Ground anchors are screwed in by a motor carriage that slides up and down a pair of upright posts; design the post. Measured from the plate it stands on, a second plate braces it up to 68 mm, and its top end at 1,231 mm is held by a bridge. Post centres are 61 mm either side of the pair's middle, where a 46 mm cylinder moves on a 66 mm wide plate, so keep 34 mm from the middle clear. The anchor's 1,200 N m puts 9.8 kN sideways on each post, spread over a 236 mm long shoe, at any height. The shoes will be made to fit the post. Outdoors, muddy; 160 a year.

The worst place for the carriage is mid-span. Between the brace and the bridge lie 1,163 mm. Treated as simply supported, with the load spread over the shoe, the post bends by 2.57 kN m.

A 50 × 50 × 4 mm square tube, with its rounded corners, has a modulus of 9,830 mm³ and sees 261 MPa. In S355 that leaves room for the carriage's off-centre feed force. A 40 × 40 × 4 tube would reach 443 MPa and yield.

Square tube also gives the sliding pads flat faces on three sides and stops the shoe from turning. With its centre at 61 mm, the inner face stands 36 mm from the pair's middle, clear of the cylinder.

The post is sawn to 1,231 mm with square ends and has no holes, so nothing catches the pads. Zinc plating protects the running faces without the build-up of paint.

The model, in FreeCAD:

```python
"""Feed post."""

import FreeCAD as App
import Part
from FreeCAD import Vector

BASE_T = 12
FEED_POST = (50, 50, 4)
BRIDGE_Z = 1255
STAY_T = 12


def centred(w, h, r, length):
    """A box centred on the z axis, with its upright edges rounded."""
    box = Part.makeBox(w, h, length, Vector(-w / 2, -h / 2, 0))
    upright = [e for e in box.Edges if e.BoundBox.ZLength > length / 2]
    return box.makeFillet(r, upright)


length = BRIDGE_Z - STAY_T - BASE_T

w, h, wall = FEED_POST
outer = centred(w, h, 1.5 * wall, length)
inner = centred(w - 2 * wall, h - 2 * wall, 0.5 * wall, length)

result = outer.cut(inner)
Part.show(result)
```
